- This piece stands in each corner of a combat robot's box frame and ties the upper rails to the lower ones.
- Datum: the post's outer corner, at mid-height.
- Rails: four meet at each corner, two above and two below. Their upright legs, 1.5 mm thick, lie against the post's two outer faces. They are joined to it 30 mm above and below the datum, 10 mm from the corner.
- The rails' flat legs leave 77 mm of clear height between them.
- End wall: 5 mm thick, 1.5 mm away from one of the faces. One M4 screw comes through it from outside at mid-height, 10 mm from the corner. A 1.5 mm packing washer round the screw fills the gap. The inside can't be reached once the box is full.
- Load: an opponent of 65 N standing on that corner. Knocks from all sides.
- Four a year.

The rails arrive on two faces at right angles, so the post is a length of 18 x 18 x 1.5 aluminium angle. Sawn to 76.5 mm, it drops between the rails' flat legs with 0.25 mm to spare at each end.

The load therefore passes through the joints and not the ends. Each leg has two 3.3 mm holes for blind rivets, 30 mm above and below the middle. The two upper rivets share 65 N, about 33 N each, which is little for a 3.2 mm rivet.

The end wall's screw needs a thread that nobody has to hold from inside. One leg gets a 5.4 mm hole at mid-height for a self-clinching M4 nut, as the leg itself is too thin to tap.

The post is symmetrical about its middle, so one drilled pattern serves all four corners.

CAD program (OpenSCAD, mm):

```openscad
// Corner post, lying along X: its outer corner is on the axis and its mid-height at x = 0.

$fn = 96;

CLINCH_HOLE = 5.4;
RIVET_HOLE = 3.3;
SIDES = [1, -1];  // both ways from the middle
HEIGHT = 90;
PANEL = 5;
PANEL_GAP = 0.25;
WHEEL_D = 104;
GROUND = (WHEEL_D - HEIGHT) / 2;  // either way up
DECK = GROUND + PANEL;
CEILING = GROUND + HEIGHT - PANEL;
LEG = 18;  // the frame's angle
WALL = 1.5;
POST = CEILING - DECK - 2 * WALL - 2 * PANEL_GAP;
UPRIGHT_LINE = 10;
RAIL_RISE = (CEILING - DECK) / 2 - UPRIGHT_LINE;
eps = 0.01;

// Each hole: place along the post, distance from the corner, diameter
POST_RIVETS = [for (a = SIDES) [a * RAIL_RISE, UPRIGHT_LINE, RIVET_HOLE]];

module hole(d) {
    translate([0, 0, -eps])
        cylinder(d = d, h = WALL + 2 * eps);
}

module angle(length, flat, upright, leg = LEG) {
    difference() {
        rotate([90, 0, 90])
            linear_extrude(height = length, center = true)
                polygon([[0, 0], [leg, 0], [leg, WALL], [WALL, WALL], [WALL, leg], [0, leg]]);
        for (h = flat)
            translate([h[0], h[1], 0])
                hole(h[2]);
        for (h = upright)
            translate([h[0], 0, h[1]])
                rotate([-90, 0, 0])
                    hole(h[2]);
    }
}

angle(
    length = POST,
    flat = POST_RIVETS,
    upright = concat(POST_RIVETS, [[0, UPRIGHT_LINE, CLINCH_HOLE]])
);
```
